The top rail of a miniature chair's back ties five uprights together, and is where people pick the chair up. One per chair, 20,000 a year.

From the middle of its lower edge, the uprights' axes arrive at 0, ±10.4 and ±20.8 mm to the sides, and 0, 0.3 and 1.4 mm forward. They fan outward by 0, 4.5° and 9° as they rise, and tilt forward by 0, 0.6° and 2.3°, all measured from square to that edge. Their tips are 2.35 mm across with small chamfers, and go 3.8, 3.7 and 3.4 mm in along their own axes. The outermost two must bottom; the other three must not.

All five are already glued into the seat when the rail goes on, in one straight push. By hand it takes a 5 N pull upward or push backward. Nothing may show on top. There is room for 65 mm of width and 24 mm of height. White paint, dry rooms.

Five tips that fan apart can't enter five close holes in one push. So after the 2.4 mm holes are drilled along the uprights, the four slanted ones get a second pass square to the lower edge, which opens one side of each mouth. The other side stays close. Only the outermost holes are shallow enough for the tips to bottom.

The rail is maple, 4.4 mm thick, which leaves cheeks of about 1 mm beside the holes. A 160 mm bow radius follows the uprights' forward offsets and keeps the holes centred. I rout the bow rather than bend it, so there is no springback to scatter the holes.

A length of 56 mm carries the rail 7 mm past the outer uprights' axes. The outline rises from rounded ends to a flat step 12.7 mm high, for looks. The foot of the step has a 1.3 mm radius so that a small cutter can get in. Long edges are softened to 0.5 mm for fingers and paint.

The part in CadQuery (millimetres):

```python
"""Crest rail."""

from math import radians, tan
import cadquery as cq

PLAY = 0.05  # glue gap on the diameter of every turned tenon
LEAD_IN = 0.25  # chamfer on every end that enters a socket
DRILL_POINT = 118  # at the floor of every socket
SEATED = (LEAD_IN + PLAY / 2) / tan(radians(DRILL_POINT / 2))  # a chamfered tip bottoms so far into the drill's cone
RAIL_SOCKET = 2.4  # all five
EASE_SHORT = 0.3  # the drill's second pass stops short of the floor
EDGE_R = 0.5  # softened edges of seat and rail
SEAT_T = 5.5
PITCH = 7.75  # at the seat
FAN = 4.5  # from one upright to the next
BACK_H = 33.2  # seat to rail
UPRIGHT_TOP = 37
RAIL_L = 56
RAIL_T = 4.4
RAIL_BOW_R = 160  # hollow toward the sitter
RAIL_H = 12.7
STEP_TOP = 23
STEP_BASE = 25
SHOULDER_H = 10.6  # at the step
END_H = 8.5  # where the shoulder's line meets the end
END_R = 3.6
STEP_TOP_R = 0.7
STEP_BASE_R = 1.3  # opened out for the cutter
Y = cq.Vector(0, 1, 0)
Z = cq.Vector(0, 0, 1)
RAIL_PLACE = cq.Location((0, 0, BACK_H))
SPINDLES, POSTS = (-1, 0, 1), (-2, 2)  # places across the back


def bow(x):
    """How far the rail comes forward at x."""
    return RAIL_BOW_R - (RAIL_BOW_R**2 - x**2) ** 0.5


def upright_place(i):
    x_at_rail = i * PITCH + BACK_H * tan(radians(i * FAN))
    axis = cq.Vector(x_at_rail - i * PITCH, -bow(x_at_rail), BACK_H)
    return cq.Location(cq.Plane(origin=(i * PITCH, 0, 0), xDir=Y.cross(axis), normal=axis))


def socket(piece, stick, end):
    """A piece's socket for a stick, with its floor at `end` along the stick: that floor, with z toward the mouth."""
    return piece.inverse * stick * cq.Location((0, 0, end), (1, 0, 0), 180)


def eased(sockets):
    """Slanted sockets in a lower face, then a second pass of the drill toward each floor, square to that face.

    It opens one side of the mouth, so that the piece goes straight down over all its tenons at once"""
    return sockets + [
        cq.Location(cq.Vector(*floor.toTuple()[0]) - Z * EASE_SHORT, (1, 0, 0), 180)
        for floor in sockets
    ]


def rail_sockets():
    """The two posts alone bottom, and set the rail's height."""
    middle, *fanned = [
        socket(RAIL_PLACE, upright_place(i), UPRIGHT_TOP - (SEATED if i in POSTS else 0))
        for i in sorted(SPINDLES + POSTS, key=abs)
    ]
    return [middle, *eased(fanned)]


def rail_outline():
    half = [(RAIL_L / 2, 0), (RAIL_L / 2, END_H), (STEP_BASE / 2, SHOULDER_H), (STEP_TOP / 2, RAIL_H)]
    return (
        cq.Workplane("XZ")
        .polyline(half + [(-x, z) for x, z in reversed(half)])
        .close()
        .extrude(2 * RAIL_T, both=True)
        .edges("|Y").edges(">>Z[-2]").fillet(STEP_BASE_R)
        .edges("|Y").edges(">Z").fillet(STEP_TOP_R)
        .edges("|Y").edges("<X or >X").fillet(END_R)
    )


def rail_blank():
    ring = (
        cq.Workplane("XY", origin=(0, -RAIL_BOW_R, 0))
        .circle(RAIL_BOW_R + RAIL_T / 2)
        .circle(RAIL_BOW_R - RAIL_T / 2)
        .extrude(2 * RAIL_H, both=True)
    )
    return rail_outline().intersect(ring).faces("<Y or >Y").edges().fillet(EDGE_R)


# the drill, with the socket's floor at z = 0
drill = (
    cq.Workplane("XZ")
    .polyline([
        (0, -RAIL_SOCKET / 2 / tan(radians(DRILL_POINT / 2))),
        (RAIL_SOCKET / 2, 0),
        (RAIL_SOCKET / 2, SEAT_T),
        (0, SEAT_T),
    ])
    .close()
    .revolve(360, (0, 0, 0), (0, 1, 0))
)

result = rail_blank()
for floor in rail_sockets():  # blind
    result = result.cut(cq.Workplane(obj=drill.val().moved(floor)))
```
